This is the front half of the control head on a pallet truck's tiller, held in gloved hands indoors. It meets the rear half on the arm's centre plane; heights count from the head's foot. An 80 x 50 arm enters from below. A bent 14 mm steel bar, centred on the plane, forms the core of two hand loops, from ±72 at 20 high out to ±181 between 42 and 144, then in towards ±66 at 185; M4 screws fix the shell to it at ±181/95 and ±123.5/164.5. The rear half is joined by 3.5 mm tapping screws from behind at ±30/167, ±65/100 and ±65/48. A 19 mm key switch sits at 62, an 8 mm throttle shaft crosses at 178 with thumb paddles between 46 and 82 each side, and a 20 mm plunger guide leaves at the top. 500 a year.

So many bosses, wells and openings in one skin call for moulding, even at 500 a year. Glass-filled nylon takes knocks with a 3 mm wall.

Splitting the head on the centre plane lets this half draw straight off its core. The body is 38 deep, its neck 29 and the side lobes 22, all with 4° of draft. Outside blends of 1.5 and inside ones of 4.5 keep the wall even where they meet.

The driver's pull should go into steel. The loops are 28 thick round the 14 mm bar, and each grip screw sits in a well whose 3 mm floor lies directly on the bar.

Six posts reach the parting plane with 2.8 mm pilot holes for the tapping screws, so none of these screws shows in front.

The throttle shaft passes the neck in 9 mm holes but has 13 mm at the loops' ends. A loop that gives under load then doesn't bind it. The key switch gets a 19.2 hole.

The model, in CadQuery:

```python
"""Tiller front shell. It lies on the parting plane, z = 0; Y is up from the head's foot, and Z points to the front."""

import math
import cadquery as cq

X, Y, Z = cq.Vector(1, 0, 0), cq.Vector(0, 1, 0), cq.Vector(0, 0, 1)
SIDES = (-1, 1)
TUBE_W = 80
TUBE_D = 50
SHELL_WALL, SHELL_DRAFT, POD_DEPTH, NECK_DEPTH, LOBE_DEPTH = 3, 4, 38, 29, 22
SHELL_BLEND = SHELL_WALL / 2  # where two walls meet; one wall more in the hollow
NECK_HALF, NECK_TOP, THROTTLE_H, KEY_H = 44, 204, 178, 62
GRIP_D, GRIP_X, GRIP_END = 28, 181, 84
GRIP_PATH = ((66, 185), (GRIP_X, 144), (GRIP_X, 42), (72, 20))
SHELL_SCREWS = {(s * x, h): depth for s in SIDES for x, h, depth in ((30, 167, NECK_DEPTH), (65, 100, LOBE_DEPTH), (65, 48, LOBE_DEPTH))}
GRIP_BEND = 27
BAR_D = 14
TOP_RUN = cq.Vector(*GRIP_PATH[0]) - cq.Vector(*GRIP_PATH[1])
GRIP_SCREWS = [(s * p.x, p.y) for s in SIDES for p in (cq.Vector(GRIP_X, 95), cq.Vector(*GRIP_PATH[1]) + TOP_RUN * 0.5)]


def both_sides(*half):
    """A symmetric outline from its right half."""
    return [*half, *((-p[0], *p[1:]) for p in reversed(half))]


def outline(*corners):
    """A closed wire through corners (x, y, radius)."""
    wire = cq.Wire.makePolygon([cq.Vector(x, y) for x, y, _ in corners], close=True)
    for x, y, radius in corners:
        corner = min(wire.Vertices(), key=lambda v: (v.Center() - cq.Vector(x, y)).Length)
        wire = wire.fillet2D(radius, [corner])
    return wire


def boss(d, start, way, length):
    return cq.Workplane(cq.Plane(start, normal=way)).circle(d / 2).extrude(length)


def drafted(d, place, z0, z1, draft=1):
    """A moulded boss or cored hole of diameter d at z0, which grows toward z1."""
    height = z1 - z0
    cone = cq.Solid.makeCone(d / 2, d / 2 + height * math.tan(math.radians(draft)), height, cq.Vector(*place, z0), Z)
    return cq.Workplane(obj=cone)


def cushion(wire, depth, radius, inset, draft):
    """A drafted body on the parting plane with a rounded top; inset by the wall it is the hollow inside."""
    profile = cq.Workplane().add(wire).toPending()
    if inset:
        profile = profile.offset2D(-inset)
    return profile.extrude(depth - inset, taper=draft).faces(">Z").edges().fillet(radius - inset)


def bend(before, corner, after):
    """Where the grip's bend at a corner of its path starts and ends."""
    back, on = (before - corner).normalized(), (after - corner).normalized()
    run = GRIP_BEND / math.tan(back.getAngle(on) / 2)
    return corner + back * run, corner + on * run


def grip_body(inset):
    """One loop grip: a round bar along top and side, which tapers along the bottom."""
    radius = GRIP_D / 2 - inset
    top, upper, low, end = (cq.Vector(*p) for p in GRIP_PATH)
    bend_1, bend_2 = bend(top, upper, low), bend(upper, low, end)
    loop = (
        cq.Workplane()
        .moveTo(top.x, top.y)
        .lineTo(bend_1[0].x, bend_1[0].y)
        .tangentArcPoint(bend_1[1], relative=False)
        .lineTo(bend_2[0].x, bend_2[0].y)
        .tangentArcPoint(bend_2[1], relative=False)
        .wire()
    )
    bar = (
        cq.Workplane(cq.Plane(top, Z, upper - top))
        .moveTo(0, -radius)
        .threePointArc((radius, 0), (0, radius))
        .close()
        .sweep(loop, transition="transformed")
    )
    start = bend_2[1]
    out = Z.cross((end - start).normalized())
    lower = (
        cq.Workplane()
        .polyline([start, end, end + out * (radius - 4), start + out * radius])
        .close()
        .revolve(180, start.toTuple(), end.toTuple())
    )
    keep = cq.Workplane(cq.Plane((GRIP_END + inset, THROTTLE_H, 0), normal=(1, -0.06, -0.04))).rect(500, 500).extrude(200)
    return bar.union(lower).intersect(keep)


def seams(joined, *parts):
    """The edges above the parting plane along which the joined parts meet."""
    own = cq.Compound.makeCompound([edge for part in parts for edge in part.edges().vals()])
    found = []
    for edge in joined.edges().vals():
        middle = edge.positionAt(0.5)
        if middle.z > 0.1 and own.distance(cq.Vertex.makeVertex(*middle.toTuple())) > 0.005:
            found.append(edge)
    return found


def head_body(inset):
    """Half the tiller head: pod, neck, side lobes and both grips, blended into each other."""
    neck = cushion(outline(*both_sides((NECK_HALF, 110, 10), (NECK_HALF, NECK_TOP, 10))), NECK_DEPTH, 7, inset, SHELL_DRAFT)
    lobes = cushion(outline(*both_sides((94, 5, 16), (84, 62, 80), (82, 127, 14))), LOBE_DEPTH, 7, inset, SHELL_DRAFT)
    body = cushion(outline(*both_sides((50, 0, 13), (54, 50, 60), (50, 160, 14))), POD_DEPTH, 9, inset, SHELL_DRAFT)
    grip = grip_body(inset)
    for form in (neck, lobes, grip, grip.mirror("YZ")):
        joined = body.union(form)
        body = joined.newObject(seams(joined, body, form)).fillet(SHELL_BLEND + inset)
    return body


def shell_wells():
    """The screw wells that the cavity forms: diameter, place, height of the floor."""
    return [(8.5, place, BAR_D / 2 + SHELL_WALL) for place in GRIP_SCREWS]


def shell_outside():
    outside = head_body(0)
    for d, place, floor in shell_wells():
        outside = outside.cut(drafted(d, place, floor, POD_DEPTH + 1))
    return outside


def shell_inside():
    """What the core forms: the hollow, less the bosses, and every opening."""
    inside = head_body(SHELL_WALL)
    for d, place, floor in shell_wells():
        inside = inside.cut(drafted(d + 4.5, place, floor - SHELL_WALL, POD_DEPTH))
        inside = inside.union(boss(5, (*place, floor - SHELL_WALL), Z, SHELL_WALL))
    for place, depth in SHELL_SCREWS.items():
        inside = inside.cut(drafted(2.8 + 4.4, place, 0, POD_DEPTH, 0.6))
        inside = inside.union(drafted(2.8, place, 0, depth - SHELL_WALL - 0.3, -0.5))
    tube = (
        cq.Workplane("XZ", origin=(0, -1, 0))
        .polyline(both_sides((TUBE_W / 2 + 1, 0), (TUBE_W / 2 + 0.3, TUBE_D / 2 + 0.3)))
        .close()
        .extrude(-14)
        .edges("|Y and >Z")
        .fillet(5)
    )
    inside = inside.union(tube)
    inside = inside.union(boss(9, (-NECK_HALF - 2, THROTTLE_H, 0), X, 2 * NECK_HALF + 4))
    for s in SIDES:  # wide, so that a loaded grip doesn't bind the throttle shaft
        inside = inside.union(boss(13, (s * (GRIP_END - 4), THROTTLE_H, 0), X * s, 10))
    inside = inside.union(boss(21, (0, NECK_TOP - 8, 0), Y, 9))
    return inside.union(boss(19.2, (0, KEY_H, POD_DEPTH - 5), Z, 6))


def make_tiller_front_shell():
    return shell_outside().cut(shell_inside())


result = make_tiller_front_shell()
```
